- Purpose: keep coolant out between a motor's power receptacle and the box beneath it (IP67).
- Datum: the receptacle's axis.
- Box: recess 39.2 square and 1.2 deep, corners of 3.7, with a mouth of 32.2 in its floor.
- Receptacle: flat flange 41 square, which rests on the metal around the recess.
- Four M3 screws at x, y = ±15.875 run through the joint and on into the motor. Their heads are sealed; their bores must stay dry from the side too.
- The small screws can press only a narrow sealing face.
- Yearly need: 10,000.

Water comes from the outside edge, and the screw bores lie close to it. So the sealing line has to run outside the screws.

The gasket is 38.8 square, 0.2 inside the recess on each side. A bead 1.4 wide follows its edge and stands 1.5 high. In the 1.2 recess it is squeezed by 20 %. Its inner edge is 18.0 from the axis, and the 3.4 screw holes end at 17.6, so all four bores stay on the dry side.

The rest is a plate 1.0 thick. It has 0.2 to spare in the recess and carries no load, so the screws squeeze only the bead. The plate keeps the bead in place, and its screw holes set its position. A hole of 32.6 clears the mouth.

Two thicknesses rule out cutting from sheet. The piece is compression moulded in NBR, which stands coolant, and the mould parts at the flat face.

CAD program (build123d, mm):

```python
"""Power gasket. Its bead runs outside the four screws, and so keeps their bores dry"""

from build123d import *

GASKET = 1.5
CLEAR_M3 = 3.4
POWER_HOLES = 31.75
BOX_MOUTH_D = 32.2
TOP_RECESS = 39.2
TOP_RECESS_CORNER = 3.7
GASKET_PLAY = 0.2
GASKET_PLATE, GASKET_BEAD = 1, 1.4


def square(pitch, x=0, y=0):
    return [(x + i * pitch / 2, y + j * pitch / 2) for i, j in ((1, 1), (-1, 1), (-1, -1), (1, -1))]


side, corner = TOP_RECESS - 2 * GASKET_PLAY, TOP_RECESS_CORNER - GASKET_PLAY
with BuildPart() as gasket:
    with BuildSketch():
        RectangleRounded(side, side, corner)
        Circle(BOX_MOUTH_D / 2 + GASKET_PLAY, mode=Mode.SUBTRACT)
        with Locations(*square(POWER_HOLES)):
            Circle(CLEAR_M3 / 2, mode=Mode.SUBTRACT)
    extrude(amount=GASKET_PLATE)
    with BuildSketch():
        RectangleRounded(side, side, corner)
        RectangleRounded(side - 2 * GASKET_BEAD, side - 2 * GASKET_BEAD, corner - GASKET_BEAD, mode=Mode.SUBTRACT)
    extrude(amount=GASKET)

result = gasket.part
```
